A drone's leg swings 63° on this pin, at every take-off and landing. The leg's fork measures 32 mm outside, with cheeks 3.9 thick reamed to 8. Between them sit two lined steel bushes, bore 8, each 7.5 long, their outer ends 24 apart. The pin has to turn with the fork, so that it wears the bushes and not the cheeks, and it must come out for service. You have 4 mm free outside each cheek. In a hard landing the pin carries 1,410 N across, and if the tail touches first the fork also rocks it with 50 N m. It works outdoors without grease; we need 400 a year.

Rocking is what loads this pin. Over cheeks 28.1 apart, 50 N m gives 1,780 N, and half of the 1,410 N comes on top: 2,480 N at one cheek. It acts 5.8 mm outside the bush's middle, so the pin bends with 14.4 N m, or 287 MPa on 50 mm³. Soft stainless steel would yield at about 240.

I therefore take stainless 420, turned, hardened to 48 HRC and ground. The ground surface also suits dry bushes, and passivating keeps rust off. The diameter is 7.97, which slides through the cheeks and runs freely in the bushes.

The pin is 32 long and ends flush with the fork. An M3 thread, 6 deep, in each end takes a screw through a flat keeper that is fixed to the cheek. That holds the pin endways and turns it with the fork, stays within the 4 mm, and comes undone with one key.

The model, in FreeCAD:

```python
"""Pivot pin."""

import FreeCAD as App
import Part
from FreeCAD import Vector

PITCH = {2: 0.4, 2.5: 0.45, 3: 0.5, 4: 0.7, 5: 0.8}  # ISO metric coarse
PIN_PLAY = 0.03
PIN_THREAD = 6
PIVOT_BUSH = (8, 10, 7.5, 15, 1)
KNUCKLE_W = 32


def hole(shape, at, way, d, depth):
    return shape.cut(Part.makeCylinder(d / 2, depth, at, way))


def tapped(shape, at, way, size, depth):
    """A blind thread, with its core hole three pitches deeper."""
    shape = hole(shape, at, way, size, depth)
    return hole(shape, at, way, size - PITCH[size], depth + 3 * PITCH[size])


def spun(profile):
    """Revolves (diameter, z) points about z."""
    points = [Vector(across / 2, 0, z) for across, z in profile]
    section = Part.Face(Part.makePolygon(points + points[:1]))
    return section.revolve(Vector(0, 0, 0), Vector(0, 0, 1), 360)


grinding_stock = 0

d, half = PIVOT_BUSH[0] - PIN_PLAY, KNUCKLE_W / 2
end = [(d + 2 * grinding_stock, half - 0.5 - grinding_stock), (d - 1, half), (0, half)]
pin = spun([*end, *[(across, -z) for across, z in reversed(end)]])
for s in (-1, 1):
    pin = tapped(pin, Vector(0, 0, s * half), Vector(0, 0, -s), 3, PIN_THREAD)

result = pin
Part.show(result)
```
